An iron's handle is screwed down at the front through a deep well, and this part hides the well and completes the nose. Measured from 1.2 mm ahead of the sole's nose, and up from its face, its seat on the handle runs up the centreline within about 1 mm of 44 mm (48.5 mm up), 69.5 mm (77 mm up) and 85 mm (108 mm up). The finished skin of the iron passes through 45 mm (55 mm up), 60 mm (71 mm up), 72 mm (89 mm up) and 84 mm (119 mm up).

The well is vertical, at 52 mm, with a bore of about 7.7 mm at 48 mm up. At 73 mm the handle has a vertical slot, 4.2 mm long and 6.2 mm wide, with a ledge at each side that faces down, 73 mm up. The part goes on after the screw, from above, carries no load but handling, and gets warm. One per iron, 300,000 irons a year.

The space between seat and skin is about 3 mm on the centreline, so the cover is a solid curved plate that fills it, 0.1 mm clear of the handle. PP is tough enough for handling and flexible enough for a hidden snap.

A hollow plug, about 7.5 mm across, drops into the screw well and locates the front. It is hollow so that it leaves no thick lump behind the visible face.

At 73 mm two hooks hang back to back as a 4 x 6 mm peg and catch under both ledges. Each arm is 1.4 mm thick and bends 0.6 mm on its way in. The seat slopes across the arm's root, so the arm is about 11 mm long in the middle but only 8 mm at its front edge, which strains most: 1.5 x 1.4 x 0.6 / 8² gives about 2% strain, which PP takes easily.

Plug and hooks both point straight down, the way the cover is fitted. The injection mould parts along the seat, and two slides form the barbs.

CAD program (CadQuery, mm):

```python
"""Front cover."""

import math
import cadquery as cq

WALL = 2.2
GAP = 0.1
BARB = 0.6
PEG = (4, 6)
FOOT_RING = [(-1, 0), (2.5, 4), (13, 12.5), (33, 26), (55, 37.5), (83, 47.5), (117, 55), (157, 58), (202, 54.5), (250, 46), (291, 37), (302, 21), (303, 0)]
CREASE = [(-1.5, 0, 4), (2, 4.5, 4), (12.5, 13, 4), (32.5, 26.5, 5.5), (55, 39, 14), (83, 50, 29), (117, 58, 40.5),
          (157, 61.5, 49), (202, 60, 56), (244, 55, 61.5), (271.5, 47, 63), (280, 27, 63), (281, 0, 63)]
BLUNT = (0, 0.44, 0.8, 0.96, 1, 1, 1, 1, 1, 1, 0.9, 0.55, 0)
IRON_ROWS = [  # nose x, z, heel x, z, half width, rise at the middle, bluntness
    (15, 26, 276.5, 73, 56.5, 8, 0.05), (31.5, 46.5, 271.5, 84, 45, 6, 0.25), (45, 55, 267, 94, 35, 4, 0.4), (60, 71, 263, 104, 27, 3, 0.55),
    (72, 89, 258.5, 115, 21.5, 3, 0.75), (79, 104, 254.5, 125, 18.5, 3, 0.9), (84, 119, 251, 134, 16.7, 3.3, 1), (86.7, 127, 249, 142, 12.7, 3.3, 1),
    (88.5, 129.8, 247.5, 145.7, 7, 3.3, 1), (91.5, 131, 246, 146.8, 2, 3.3, 1)]
FRONT = [(20, 47.5), (44, 48.5, 12), (69.5, 77, 70), (85, 108, 70), (91, 135), (20, 135)]
HANDLE_WELLS = [(52, 0, 33), (255, 10.5, 48), (255, -10.5, 48)]
COVER_CATCH = cq.Vector(73, 0, 73)


def slope(degrees):
    return math.tan(math.radians(degrees))


def cone(at, d, length, draft):
    """A pin that rises from a point; it grows by its draft."""
    return cq.Workplane(obj=cq.Solid.makeCone(d / 2, d / 2 + length * slope(draft), length, cq.Vector(*at), cq.Vector(0, 0, 1)))


def evened(rings, count):
    """Rings at even steps along splines through the given ones: a loft through uneven rings bulges."""
    ribs = [cq.Edge.makeSpline([cq.Vector(*p) for p in points]) for points in zip(*rings)]
    return [[rib.positionAt(k / count) for rib in ribs] for k in range(count + 1)]


def mirrored(ring):
    tangents = [cq.Vector(0, ring[1].y * 1.05, 0), cq.Vector(0, ring[-2].y * -1.05, 0)]
    half = cq.Edge.makeSpline(ring, tangents, parameters=list(range(len(ring))), scale=False)
    return half, half.mirror("XZ")


def iron_form():
    """The iron's skin, smooth above and below the crease."""
    stations = [(x - CREASE[0][0]) / (CREASE[-1][0] - CREASE[0][0]) for x, _, _ in CREASE]
    widest = max(y for _, y, _ in CREASE)
    rings = [CREASE]
    for x0, z0, x1, z1, half, rise, blunt in IRON_ROWS:
        rings.append([(x0 + (x1 - x0) * t, half * (c[1] / widest * (1 - blunt) + b * blunt), z0 + (z1 - z0) * t + 4 * rise * t * (1 - t))
                      for t, c, b in zip(stations, CREASE, BLUNT)])
    rings = [[cq.Vector(x, y, 0) for x, y in FOOT_RING], *evened(rings, 24)]

    curves = [mirrored(ring) for ring in rings]
    faces = [cq.Face.makeFromWires(cq.Wire.assembleEdges(curves[0])), cq.Face.makeRuledSurface(*curves[-1])]
    for foot, *upper in zip(*curves):
        skin = cq.Solid.makeLoft([cq.Wire.assembleEdges([edge]) for edge in upper])
        faces += [cq.Face.makeRuledSurface(foot, upper[0]), max(skin.Faces(), key=lambda f: f.Area())]
    return cq.Workplane(obj=cq.Solid.makeSolid(cq.Shell.makeShell(faces)))


def split_peg(at, root):
    """Two hooks back to back, which hang from their root and catch at a point."""
    lean = root * slope(0.8)
    shape = [(lean, -root), (0, 0), (BARB + GAP, 0), (BARB + GAP, 0.6), (-0.2, 2.6), (-1.4, 2.6), (-1.4 - lean, -root)]
    hooks = (
        cq.Workplane("YZ", origin=at.toTuple())
        .polyline([(PEG[1] / 2 + u, -v) for u, v in shape])
        .close()
        .extrude(3, both=True)
        .mirror("XZ", union=True)
    )
    low, length = PEG[0] / 2, root + 4
    high = low + length * slope(0.6)
    bar = (
        cq.Workplane("XZ", origin=(at.x, at.y, at.z - 3))
        .polyline([(-low, 0), (low, 0), (high, length), (-high, length)])
        .close()
        .extrude(10, both=True)
    )
    return hooks.intersect(bar)


cover = (
    cq.Workplane("XZ")
    .polyline([(x - GAP, z + GAP) for x, z, *_ in FRONT])
    .close()
    .extrude(100, both=True)
)
for x, z, r in FRONT[1:4]:
    cover = cover.edges(cq.selectors.NearestToPointSelector((x - GAP, 0, z + GAP))).fillet(r)

x, _, z = HANDLE_WELLS[0]
bore = 7.4 + 2 * (48 - z - WALL) * slope(0.6)
cover = cover.union(cone((x, 0, 48), bore - 0.2, 20, 0.6).cut(cone((x, 0, 48), 5, 20, -0.6)))  # locates in the screw's well
cover = cover.union(split_peg(COVER_CATCH - cq.Vector(0, 0, GAP), 16))

result = cover.intersect(iron_form())
```
